A one-metre model sailboat needs a bulkhead near its stern. It stiffens the thin hull and holds two blocks that turn the jib's sheets. Heights are measured down from the deck's underside, widths from the centreline.

- Hull inside, half-width: 101 mm at the deck, 99 at 20 down, 92 at 40, 77 at 55, 60 at 62; bottom at 67.
- A 6 mm square rail runs along each deck edge, its inner face 95 mm out.
- Each block has an M3 stud, 84.5 mm out and 33 down, 9 mm long with its nut and washer. A stalled winch pulls 70 N on each part of the sheet, so 140 N forward on the block.
- A 2 mm steering rod passes 22 down and 18 to starboard. It is threaded through from forward, with a 10 mm upturned end.
- The rudder's brace meets the aft face with a tab 16 wide, from 37 to 40 down.
- Bilge water must pass. One boat a year.

The 140 N on a block decides where the plate stays solid. I use 3 mm plywood: it is light, bonds to skin and deck with epoxy, and a laser cuts this outline without tooling. Varnish seals it.

The opening for the steering rod is 120 × 27 mm, from 6 to 33 mm down, so the upturned end passes easily and a 6 mm beam remains under the deck. It ends 60 mm from the centreline. The studs, at 84.5 mm, therefore sit in full plate close to the skin, which takes their pull. Their holes are 3.4 mm.

Below the opening, a slot of 16.2 × 3.2 mm takes the brace's tab and locates it for bonding. Two slots of 40 × 12 mm lower down save weight where no fitting loads the plate. The top corners are notched for the rails, and a notch of 4 mm radius at the keel lets water through.

The part in FreeCAD (millimetres):

```python
"""Aft bulkhead."""

import math
import FreeCAD as App
import Part
from FreeCAD import Vector

HALF_BEAM, BEAM_X = 121, 425  # inside the skin
SHEER_R_AFT, SHEER_R_FORE, ENTRY = 1950, 1100, 15.5  # the deck edge: two arcs, then straight to the stem
DEPTH, DEPTH_X, ROCKER_R_AFT, ROCKER_R_FORE = 112, 620, 2450, 3400  # the keel line
FULL_AFT, FULL_FORE, FLARE = 3.4, 2.1, 4  # fullness of the sections: 2 is an ellipse
STEM_X = 990
PLY = 3
GLUE = 0.15
RAIL = 6
RAIL_GAP = 0.5
AFT_BULKHEAD_X = 150
LIMBER = 4
BRACE_Z = -40
TAB = 16
M3_HOLE = 3.4
AFT_BLOCK_Y, AFT_BLOCK_Z = 84.5, -33  # a jib sheet's first block, bolted through the aft bulkhead
sin, cos, tan = (lambda a, f=f: f(math.radians(a)) for f in (math.sin, math.cos, math.tan))


def half_beam(x):
    run = SHEER_R_FORE * sin(ENTRY)
    radius, along = (SHEER_R_AFT, BEAM_X - x) if x < BEAM_X else (SHEER_R_FORE, min(x - BEAM_X, run))
    return HALF_BEAM - radius + math.sqrt(radius ** 2 - along ** 2) - max(x - BEAM_X - run, 0) * tan(ENTRY)


def hull_inside(x, angle):
    """The inside of the skin at station x, from the port sheer (0 degrees) to the keel (90)."""
    depth = DEPTH - (x - DEPTH_X) ** 2 / (2 * (ROCKER_R_AFT if x < DEPTH_X else ROCKER_R_FORE))
    full, beam = FULL_AFT + (FULL_FORE - FULL_AFT) * x / STEM_X, half_beam(x)
    reach = (abs(cos(angle)) ** full + abs(sin(angle)) ** full) ** (-1 / full)
    across, down = (reach * cos(angle), reach * sin(angle)) if angle > 0 else (1, math.radians(angle))
    return Vector(x, beam * across * (1 - tan(FLARE) * depth / (beam + 20) * down), -depth * down)


def hull_point(x, angle, out):
    """The same, moved outward square to the skin, but kept in its station."""
    normal = (hull_inside(x + 1, angle) - hull_inside(x - 1, angle)).cross(hull_inside(x, angle + 0.5) - hull_inside(x, angle - 0.5))
    normal.normalize()
    return hull_inside(x, angle) + Vector(0, normal.y, normal.z) * (out / (normal.y ** 2 + normal.z ** 2))


def both_sides(half):
    return half + [(-y, z) for y, z in half[-2::-1]]


GIRTH = [7.5 * k for k in range(13)]


def frame_edge(x, inset=0):
    """The port half of a frame's outline, as (y, z), clear of the skin at both its faces."""
    faces = [[hull_point(at, a, -GLUE - inset) for a in [-7.5, *GIRTH]] for at in (x, x + PLY)]
    return [(min(a.y, b.y), max(a.z, b.z)) for a, b in zip(*faces)]


def rail_inside(x, length=PLY):
    """How far out a piece between the sheer rails may reach."""
    return min(half_beam(at) - (RAIL_GAP + RAIL) * math.hypot(1, half_beam(at + 0.5) - half_beam(at - 0.5)) for at in (x, x + length)) - GLUE


def opening(width, height, x, y):
    """A rectangular cutter through the ply, centred on (x, y)."""
    return Part.makeBox(width, height, PLY + 2, Vector(x - width / 2, y - height / 2, -1))


def holes(d, *places):
    return [Part.makeCylinder(d / 2, PLY + 2, Vector(x, y, -1)) for x, y in places]


def slot(length, width, x, y):
    """A round-ended cutter through the ply, centred on (x, y)."""
    r, half = width / 2, length / 2
    a, b = Vector(x - half + r, y - r, -1), Vector(x + half - r, y - r, -1)
    c, d = Vector(x + half - r, y + r, -1), Vector(x - half + r, y + r, -1)
    wire = Part.Wire([
        Part.LineSegment(a, b).toShape(),
        Part.Arc(b, Vector(x + half, y, -1), c).toShape(),
        Part.LineSegment(c, d).toShape(),
        Part.Arc(d, Vector(x - half, y, -1), a).toShape(),
    ])
    return Part.Face(wire).extrude(Vector(0, 0, PLY + 2))


def frame_outline(x):
    """A frame's plate up to the deck, with notches for the sheer rails and for bilge water."""
    points = [Vector(y, z, 0) for y, z in both_sides(frame_edge(x))]
    edge = Part.BSplineCurve()
    edge.interpolate(points)
    wire = Part.Wire([edge.toShape(), Part.LineSegment(points[-1], points[0]).toShape()])
    plate = Part.Face(wire).extrude(Vector(0, 0, PLY))
    plate = plate.cut(opening(400, 60, 0, 30))
    reach = rail_inside(x)
    for side in (-1, 1):
        plate = plate.cut(opening(40, 2 * RAIL, side * (reach + 20), 0))
    return plate.cut(holes(2 * LIMBER, (0, frame_edge(x)[-1][1])))


AFT_STUDS, AFT_BEAM = [(side * AFT_BLOCK_Y, AFT_BLOCK_Z) for side in (-1, 1)], 6

# the pushrod passes here
height = -BRACE_Z - PLY - 4 - AFT_BEAM
pushrod = opening(120, height, 0, -AFT_BEAM - height / 2)
pushrod = pushrod.makeFillet(6, [e for e in pushrod.Edges if e.BoundBox.ZLength > PLY])

bulkhead = frame_outline(AFT_BULKHEAD_X)
bulkhead = bulkhead.cut(pushrod)
bulkhead = bulkhead.cut(opening(TAB + 0.2, PLY + 0.2, 0, BRACE_Z + PLY / 2 + 0.1))
bulkhead = bulkhead.cut(holes(M3_HOLE, *AFT_STUDS))
bulkhead = bulkhead.cut([slot(40, 12, x, -51) for x in (-30, 30)])  # lightening

result = bulkhead.removeSplitter()
Part.show(result)
```
